Two driven wheels move a 500 g toy over smooth indoor floors. They are hard ABS and need a band that grips.

- Seat on the wheel: 32 mm across and 9 mm wide. A shoulder of 34 mm bounds it on one side and a cap of 33.2 mm on the other, fitted after the band.
- Outside diameter: about 35 mm, which sets the toy's speed.
- Each wheel carries only about 1 N, and one of them must push with 0.5 N while the toy spins.
- The band must not creep round its seat, at up to 55 mN m on the axle.
- Toddlers will chew it and pull at it, so no adhesive.
- 200,000 a year.

A push of 0.5 N under a load of 1 N asks for a friction of 0.5. Hard ABS on a smooth floor gives about 0.3 and would slip, so the band is a soft TPE, injection moulded.

It is moulded with a 30 mm bore and stretched onto the 32 mm seat, about 7 %. Without adhesive only that tension holds it. With a TPE of 3 MPa it comes to 0.067 × 3 × 10 mm² = 2 N, which presses the band on its seat with 2π × 2 = 12.6 N. At a friction of 0.6 and a radius of 16 mm this holds about 120 mN m when new, and about half, 60 mN m, once the rubber has relaxed. That is enough for the floor, which brings less than 20 mN m under 1 N, and just enough for the 55 mN m when a hand stops the tread. A bore of 31.3 mm, stretched only 2 %, would hold 48 mN m new and about half relaxed, too little for the hand. Moulded 33.1 mm across, the band measures 35 mm on its seat. At 8.9 mm it fits between shoulder and cap, which keep it from walking off sideways. A toddler can still pull it off over the shoulder with some 10 N. Loose, the band is 33.1 mm across, 1.4 mm too wide for the 31.7 mm small-parts cylinder, but so soft a ring gives that much under about 0.01 N, roughly its own weight. Whether it stays out must be tried on the first mouldings; if it slips in, the band must be moulded onto the wheel instead, from a TPE that bonds to ABS. On the seat its tread stands 0.5 mm over the shoulder, so the hard plastic stays off the floor.

The tread has 48 cross grooves, 0.8 mm wide and 0.45 mm deep, which leave ribs about 1.4 mm wide. Under the grooves more than 1 mm of rubber remains.

The section is the same from side to side, so the band strips easily from a plain two-part mould. The gate sits on a rib.

The part in build123d (millimetres):

```python
"""Tyre, as moulded. About the axle, with z the distance from the toy's middle plane; BAND_Y gives the two ends of its seat."""

from build123d import *

BAND_D = 33.1  # it measures 35 on its seat
BAND_Y = (33.5, 42.5)
BAND_BORE = 30  # for a seat of 32
BAND_RIBS = 48
CUT = Mode.SUBTRACT
TOP = Plane.XY

with BuildPart() as band:
    with BuildSketch(TOP.offset(BAND_Y[0] + 0.05)):
        Circle(BAND_D / 2)
        with PolarLocations(BAND_D / 2, BAND_RIBS, 180 / BAND_RIBS):
            Rectangle(0.9, 0.8, mode=CUT)
        Circle(BAND_BORE / 2, mode=CUT)  # stretched onto its seat, where only its tension holds it
    extrude(amount=BAND_Y[1] - BAND_Y[0] - 0.1)

result = band.part
```
